A cooled reagent store is shut by a round cover. One opening in that cover lets a rack be lifted out; this part closes it.

Datum: the store's axis, at the level of the cover's ledge; the opening lies toward −y.
- The recess above the ledge is 138 mm wide, from y −57 out to radius 142.5 mm, with 8 mm inner corners. It is 3 mm deep, and the top should be flush.
- The ledge is 3 mm wide at both sides and the rear. There is none at the outer rim.
- An insulating plug 10 mm thick hangs from the underside. It has a 22 mm finger hole at (−13, −98).
- The user reaches in from above through a narrow chute and lifts it out that way with one finger, with no tool and no latch. The chute is 132 mm by 102 mm at its narrowest, with corners of 36 mm radius and the longer side along x, and begins about 115 mm above the cover.
- Cold and damp below, room air above.
- 600 a year.

Nothing loads this lid but its own weight and a finger, so a plain moulded plate of ABS V0, 3 mm thick, is enough. The thickness makes it flush with the cover.

It is 137.2 mm wide and runs from y −57.4 to a radius of 142.1 mm. That leaves about 0.4 mm of play all round, so it drops in without jamming, and 2.6 mm still rests on the ledge at the sides and rear.

A knob would stand above the flush top. Instead I cut a slot 34 mm wide from the outer rim in to y −86. It uncovers the plug's finger hole, whose edge lies 1 mm from the slot's end. A finger goes down the hole, hooks toward the axis and lifts plate and plug together. At 137.2 mm the plate is too wide to pass the chute flat. Tipped sideways by 45°, plate and plug take up 106 mm of its 132 mm and 85 mm of its 102 mm. The corners of that rectangle lie 35.8 mm from the centres of the chute's 36 mm corner rounds, so plate and plug come out.

The rim has 1° of draft and the slot 1.5°. The gate sits in the rear edge, away from the slot.

The model, in FreeCAD:

```python
"""Reagent hatch. Lifted out by a finger, through the chute, for a rack to pass."""

import math

import FreeCAD as App
import Part
from FreeCAD import Vector

DECK_T = 4
COVER_R = 152
COVER_T = 3
RACK_WAY_R = 142.5
RACK_WAY_HALF = 66
RACK_WAY_BACK = 60
HATCH_LEDGE = 3
HATCH_PLAY = 0.4


def outline(arcs):
    """A closed wire of arcs (x, y, radius, start, end), with lines across the gaps."""
    curves = [
        Part.Arc(Part.Circle(Vector(x, y, 0), Vector(0, 0, 1), r), math.radians(a0), math.radians(a1))
        for x, y, r, a0, a1 in arcs
    ]
    edges = []
    for curve, following in zip(curves, curves[1:] + curves[:1]):
        edges.append(curve.toShape())
        if curve.EndPoint.distanceToPoint(following.StartPoint) > 1e-5:
            edges.append(Part.LineSegment(curve.EndPoint, following.StartPoint).toShape())
    return Part.Wire(edges)


def pane(x0, x1, y0, y1, r):
    return outline([
        (x1 - r, y0 + r, r, 270, 360),
        (x1 - r, y1 - r, r, 0, 90),
        (x0 + r, y1 - r, r, 90, 180),
        (x0 + r, y0 + r, r, 180, 270),
    ])


def drafted(start, end, z0, z1):
    """The solid with straight walls from one outline at z0 to another at z1."""
    start.translate(Vector(0, 0, z0))
    end.translate(Vector(0, 0, z1))
    return Part.makeLoft([start, end], True, True)


def cover_opening(x0, x1, y0, y1, r):
    z0, z1 = -DECK_T - 1, COVER_T + 1
    d = (z1 - z0) * math.tan(math.radians(1.5))
    return drafted(pane(x0, x1, y0, y1, r), pane(x0 - d, x1 + d, y0 - d, y1 + d, r + d), z0, z1)


def rack_way(margin=0, r=RACK_WAY_R):
    """The plan through which the front rack lifts straight off its pegs."""
    fillet = 5 + margin
    x = RACK_WAY_HALF + margin - fillet
    back = margin - RACK_WAY_BACK - fillet
    front = -math.sqrt((r - fillet) ** 2 - x ** 2)
    a = math.degrees(math.atan2(-front, x))
    return outline([
        (0, 0, r, 180 + a, 360 - a),
        (x, front, fillet, 360 - a, 360),
        (x, back, fillet, 0, 90),
        (-x, back, fillet, 90, 180),
        (-x, front, fillet, 180, 180 + a),
    ])


HATCH_GRIP = (-30, 4, -COVER_R, -86, 5)

margin = HATCH_LEDGE - HATCH_PLAY
radius = RACK_WAY_R - HATCH_PLAY
draft = COVER_T * math.tan(math.radians(1))

hatch = drafted(rack_way(margin, radius), rack_way(margin - draft, radius - draft), 0, COVER_T)
hatch = hatch.cut(cover_opening(*HATCH_GRIP))

result = hatch
Part.show(result)
```
